This part joins a table leg to the underside of the top. The leg is a 63.5 mm square steel tube, welded on centrally from below. Above is a flat steel mount with four M12 threads on a 127 mm square, centred on the leg. The bolts go in from below with washers of 24 mm diameter.

Two slag chutes in the mount must stay open. They leave 182 mm between them in the table's length. Across the table the outer edge is 101.6 mm from the leg's centre.

Allow 5.6 kN down the leg together with a bending moment of 0.4 kNm in any direction. It works indoors among spatter and grit. We make 1,600 a year, and the top has to come off again with spanners.

A moment of 0.4 kNm over bolts 127 apart pulls on one pair with 3.15 kN, and that pair sits 31.75 outside the tube's wall. This bends the plate with 100 Nm. At 177.8 wide and 9.53 thick it sees about 37 MPa there, and with the 5.6 kN added about 70 on the pressed side if it bears at the bolts, which S235 stands.

The plate is square, 177.8 a side, which just clears the chutes at 182 and leaves 25.4 from each hole's centre to the edge. The holes are 13.5, so four M12 bolts still find their threads after the leg has pulled a little in welding. The washers stay almost 35 clear of the tube, which is room for the fillet weld.

It is a plain laser-cut blank with corners rounded to 2, tumbled, welded to the leg and powder-coated with it. Nothing needs machining.

The part in OpenSCAD (millimetres):

```openscad
// Head plate.

$fn = 96;

plate = 9.53;
clear = 13.5;  // clearance hole for M12
head = 177.8;
head_bolts = 127;
corner = 2;
eps = 0.01;

length = head;
width = head;
thickness = plate;
pattern = [head_bolts, head_bolts];

module outline() {
    offset(r = corner)
        square([length - 2 * corner, width - 2 * corner], center = true);
}

difference() {
    linear_extrude(height = thickness)
        outline();

    for (x = [-1, 1], y = [-1, 1])
        translate([x * pattern[0] / 2, y * pattern[1] / 2, -eps])
            cylinder(h = thickness + 2 * eps, d = clear);
}
```
